Three identical gears carry the torque in a small 9:1 planetary stage for a robot leg, which makes 4,500 a year.

Each turns 13.5 mm from the stage's axis, between a 12-tooth sun (module 0.5, 20°, shift +0.5) and a fixed ring of 96 teeth. It runs on a needle cage, 4 mm inside, 7 mm outside and 7 mm long, directly on a hardened pin. Thrust washers, 9 mm across, stand 7.2 mm apart on either side. The next planet's centre is 23.4 mm away.

At peak each mesh carries 272 N, so the needles take 543 N. The gear turns at about 900 rpm on its pin at rated speed and reverses constantly. Light weight helps. Grease is the lubricant, and tooth flanks can't be ground here.

To fit between 12 and 96 teeth the planet has (96 - 12) / 2 = 42. Its shift of -0.5 offsets the sun's, and the tip diameter is 21.5 mm, which leaves 1.9 mm to the next planet.

The bore is the needles' outer track, so it must be hard and round. Making the whole gear of 16MnCr5, case-hardened, gives a hard track and hard teeth in one piece and saves a pressed-in ring. It is turned from bar, drilled, hobbed and hardened; then the 7 mm bore and the end faces are ground. The teeth stay as hardened, 0.012 mm thin for play.

A width of 7 mm uses the needles' full length and leaves 0.2 mm of float between the washers. Eight 3.3 mm holes take about 3.8 g out of each gear. They leave 1.4 mm of steel both to the bore and to the tooth roots.

The part in FreeCAD (millimetres):

```python
"""Planet. Its ground bore is the needles' outer raceway."""

import math
import FreeCAD as App
import Part
from FreeCAD import Vector

LEAD_IN = 0.3
NEEDLES = (4, 7, 7)
MODULE, PRESSURE_ANGLE, SHIFT = 0.5, 20, 0.5
TOOTH_THINNING = 0.012
PLANET_TEETH = 42
PLANET_W = NEEDLES[2]
PLANET_HOLES, PLANET_HOLE_D, PLANET_HOLE_PCD = 8, 3.3, 13.2


def polar(r, angle):
    return Vector(r * math.cos(math.radians(angle)), r * math.sin(math.radians(angle)), 0)


def flank(teeth, shift, thinning, r_from, r_to, count):
    """Points (radius, angle from the tooth's middle) up an involute flank."""
    alpha, pitch_r = math.radians(PRESSURE_ANGLE), MODULE * teeth / 2
    base_r = pitch_r * math.cos(alpha)
    half = (MODULE * (math.pi / 2 + 2 * shift * math.tan(alpha)) - thinning) / 2 / pitch_r + math.tan(alpha) - alpha
    first, last = (math.sqrt(max((r / base_r) ** 2 - 1, 0)) for r in (r_from, r_to))
    rolls = [first + (last - first) * k / (count - 1) for k in range(count)]
    return [(base_r * math.hypot(1, t), math.degrees(half - t + math.atan(t))) for t in rolls]


def spline(points):
    curve = Part.BSplineCurve()
    curve.interpolate(points)
    return curve.toShape()


def toothed(teeth, side, root_r, start=0):
    """A wheel's outline from one flank; the first tooth stands at the angle start."""
    pitch, (foot_r, foot), (tip_r, tip) = 360 / teeth, side[0], side[-1]
    edges = []
    for a in (start + k * pitch for k in range(teeth)):
        if root_r < foot_r - 0.01:
            edges.append(Part.makeLine(polar(root_r, a - foot), polar(foot_r, a - foot)))
        edges.append(spline([polar(r, a - t) for r, t in side]))
        edges.append(Part.makeLine(polar(tip_r, a - tip), polar(tip_r, a + tip)))
        edges.append(spline([polar(r, a + t) for r, t in reversed(side)]))
        if root_r < foot_r - 0.01:
            edges.append(Part.makeLine(polar(foot_r, a + foot), polar(root_r, a + foot)))
        edges.append(Part.makeLine(polar(root_r, a + foot), polar(root_r, a + pitch - foot)))
    return Part.Face(Part.Wire(edges))


def spur(teeth, shift):
    root_r, tip_r = MODULE * (teeth / 2 + shift - 1.25), MODULE * (teeth / 2 + shift + 1)
    return toothed(teeth, flank(teeth, shift, TOOTH_THINNING, root_r, tip_r, 6), root_r)


planet = spur(PLANET_TEETH, -SHIFT).extrude(Vector(0, 0, PLANET_W))
planet = planet.cut(Part.makeCylinder(NEEDLES[1] / 2, PLANET_W))
planet = planet.makeChamfer(LEAD_IN, [e for e in planet.Edges if isinstance(e.Curve, Part.Circle)])
planet = planet.cut([
    Part.makeCylinder(PLANET_HOLE_D / 2, PLANET_W, polar(PLANET_HOLE_PCD / 2, k * 360 / PLANET_HOLES))
    for k in range(PLANET_HOLES)
])

result = planet
Part.show(result)
```
